Bowls stand on this piece while rice drops into them and is weighed. It is lifted off and washed several times a day.

Datum: middle of the load plate's upper face; y rearward, z up, mm.
- Load plate: 324 × 190 × 3, with slots 3 × 17 (long way along y) at (±100, y 77) and (±152, y −50). Two screw heads stand on it at (±7.5, y −3), 10.5 across and 3.3 high.
- Fixed deck below: z −6, x ±183.5, front edge y −122. The tray must never touch it; the scale sinks 0.3.
- Bay wall behind: y 135.
- Sensor beam: runs forward above the middle, lower edge z 59, and must stay free.
- Shutter leaves swing down to z 101. Bowls are 65 to 80 tall.
- Load: 15 N, anywhere a bowl may be put.
- Hot rice and washing-up water. It must go back only one way round.
- 1,500 a year.

Rice should let go of it and hot water should not harm it, so I mould it in PP with a 2.5 mm wall. Low mass also suits the scale.

The top lies at z 13. A dish 114 mm wide and 6 deep lowers the bowl to z 7, leaving 94 mm under the leaves, and a step in it stops the bowl's foot. At the back an upstand keeps rice off the bay wall; it ends at z 57, 2 mm under the beam. In front of the dish the skirt hangs lower and hides the load plate, but it stays 2 mm above the deck.

Four ribs carry the weight. The outer ones stand at x ±152, near the plate's edge, so a bowl off centre does not tip the tray; only near the edges, such as the last 29 mm at each side, can it still rock. Tenons under the ribs drop into the slots, whose uneven spacing admits them one way.

The load plate's screw heads set the dish's depth. Its underside lies at z 4.5 and clears them by 1.2 mm. A dish 7 deep would clear them by only 0.2 mm. A PP moulding of this size can warp by more than that, and the tray would then stand on the heads and rock.

The part in CadQuery (millimetres):

```python
"""Tray. Its origin lies at the height of the tray's top, 13 mm above the brief's datum."""

import math
import cadquery as cq

SIDES = (-1, 1)
THIN_WALL = 2.5
DRAFT = 1
PLATE = 2
STAND_W = 400
HALF = 183.5
PLATFORM_Z = 697
KNEE_Y = 45
TRAY_HALF, TRAY_FRONT, TRAY_Z, TRAY_SKIRT_Z, TRAY_APRON_X, UPSTAND_Y, UPSTAND_Z, UPSTAND_T = 181, -262, 716, 703, 108, -38, 760, 3.2
DISH_X, DISH_Y, DISH_DEPTH, DISH_STEP, HAIRLINE, HAIRLINE_YS = 57, -122, 6, 14, (0.8, 0.3), (-160, -185)  # the depth leaves 1.2 over the load plate's screw heads
TRAY_RIBS = [(100, 170, -68), (152, 140, -195)]
TENON = 16
DROP_Y = -145
CELL = (30, 130, 22)
SCALE_T = 3
BASE_Z = 670
FLOOR_Z = BASE_Z + PLATE


def tan(degrees):
    return math.tan(math.radians(degrees))


def block(xs, ys, zs):
    centre = tuple(sum(span) / 2 for span in (xs, ys, zs))
    return cq.Workplane("XY", origin=centre).box(*(abs(b - a) for a, b in (xs, ys, zs)))


LOAD_PLATE_Z = FLOOR_Z + CELL[2] + 2 * SCALE_T


def bowed(half, front, rear, radius, zs, edge, inset):
    """A drafted slab with a bowed front, round front corners and a rounded top edge."""
    x, y = half - inset, front + inset
    bow = cq.Edge.makeThreePointArc(cq.Vector(-90, y + 4.5, 0), cq.Vector(0, y, 0), cq.Vector(90, y + 4.5, 0))
    left, right = [
        cq.Edge.makeTangentArc(
            cq.Vector(s * 90, y + 4.5, 0), bow.tangentAt((s + 1) / 2) * s, cq.Vector(s * x, y + 19, 0)
        )
        for s in SIDES
    ]
    corners = [cq.Vector(*p, 0) for p in ((x, y + 19), (x, rear), (-x, rear), (-x, y + 19))]
    sides = [cq.Edge.makeLine(a, b) for a, b in zip(corners, corners[1:])]
    plan = (
        cq.Sketch()
        .face(cq.Wire.assembleEdges([bow, right, *sides, left]))
        .vertices(">>Y[1]")
        .fillet(radius - inset)
        .reset()
    )
    return (
        cq.Workplane("XY", origin=(0, 0, zs[0] - inset))
        .placeSketch(plan)
        .extrude(zs[1] - zs[0], taper=DRAFT)
        .faces(">Z")
        .edges()
        .fillet(edge - inset)
    )


def tray_body(inset):
    top, step_y = TRAY_Z - inset, DISH_Y - DISH_STEP + inset
    front, rear = TRAY_FRONT - 30, DISH_Y + inset
    dish = (  # dish with blended edges
        cq.Workplane("XY", origin=(0, (front + rear) / 2, top + 1))
        .placeSketch(cq.Sketch().rect(2 * (DISH_X + inset), rear - front).vertices().fillet(10 + inset).reset())
        .extrude(-DISH_DEPTH - 1, taper=15)
        .faces("<Z")
        .edges()
        .fillet(2.5 + inset)
    )
    body = (
        block((-STAND_W, STAND_W), (TRAY_FRONT - 50, KNEE_Y), (BASE_Z, top))
        .cut(dish)
        .faces(">Z")
        .edges(cq.selectors.BoxSelector((-DISH_X - 10, front - 5, top - 1), (DISH_X + 10, rear + 5, top + 1)))
        .fillet(3 - inset)
    )
    step = (  # the bowl's foot stops at the step
        cq.Workplane("YZ", origin=(-DISH_X - 5, 0, 0))
        .polyline([
            (step_y - 2.3, top - DISH_DEPTH - 1),
            (step_y - 1.1, top - DISH_DEPTH / 2),
            (0, top - DISH_DEPTH / 2),
            (0, top - DISH_DEPTH - 1),
        ])
        .close()
        .extrude(2 * (DISH_X + 5))
        .faces(">Z")
        .edges("<Y")
        .fillet(3 - inset)
    )
    return body.union(step).intersect(
        bowed(TRAY_HALF, TRAY_FRONT, 0, 52, (TRAY_SKIRT_Z - 4, TRAY_Z), 4, inset)
    )


slope, back = tan(0.7), UPSTAND_Y + UPSTAND_T
behind = (
    cq.Workplane(cq.Plane(origin=(0, back, TRAY_Z - THIN_WALL), xDir=(1, 0, 0), normal=(0, 1, slope)))
    .rect(2 * STAND_W, 2 * STAND_W)
    .extrude(STAND_W)
)
tray = tray_body(0).cut(tray_body(THIN_WALL)).cut(behind)
for s in SIDES:  # the skirt hangs lower in front of the dish
    tray = tray.cut(block((s * TRAY_APRON_X, s * HALF), (TRAY_FRONT, 0), (PLATFORM_Z, TRAY_SKIRT_Z)))

upstand = (
    cq.Workplane("XY", origin=(0, (UPSTAND_Y + back) / 2, TRAY_Z - THIN_WALL))
    .rect(2 * (TRAY_HALF - 1), UPSTAND_T)
    .extrude(UPSTAND_Z - TRAY_Z + THIN_WALL, taper=0.7)
    .faces(">Z")
    .edges("|Y")
    .fillet(6)
)
cove = (  # cove at the upstand's foot
    cq.Workplane("YZ", origin=(5 - TRAY_HALF, 0, 0))
    .polyline([
        (UPSTAND_Y - 4, TRAY_Z),
        (UPSTAND_Y + 0.1, TRAY_Z),
        (UPSTAND_Y + 0.3, TRAY_Z + 4),
        (UPSTAND_Y + 2, TRAY_Z - 1),
    ])
    .close()
    .extrude(2 * (TRAY_HALF - 5))
    .edges(cq.selectors.NearestToPointSelector((0, UPSTAND_Y + 0.1, TRAY_Z)))
    .fillet(3)
)
tray = tray.union(upstand).union(cove)

width, height = HAIRLINE  # lines on which the bowl is centred
floor = TRAY_Z - DISH_DEPTH
tray = tray.union(
    block((-width / 2, width / 2), (TRAY_FRONT + 4, DISH_Y - DISH_STEP - 4), (floor, floor + height))
)
for y in HAIRLINE_YS:
    tray = tray.union(block((6 - DISH_X, DISH_X - 6), (y - width / 2, y + width / 2), (floor, floor + height)))

for x, length, tenon_y in TRAY_RIBS:  # ribs on the load plate; the tenons fit one way
    ribs = (
        cq.Workplane("XY", origin=(0, DROP_Y, TRAY_Z - THIN_WALL))
        .rarray(2 * x, 1, 2, 1)
        .rect(2, length + 1)
        .extrude(LOAD_PLATE_Z + SCALE_T - TRAY_Z + THIN_WALL, taper=DRAFT)
    )
    tenons = (
        cq.Workplane("XY", origin=(0, tenon_y, LOAD_PLATE_Z + SCALE_T / 2))
        .rarray(2 * x, 1, 2, 1)
        .box(1.6, TENON, SCALE_T)
    )
    tray = tray.union(ribs).union(tenons)

result = tray.translate((0, -DROP_Y, -TRAY_Z))
```
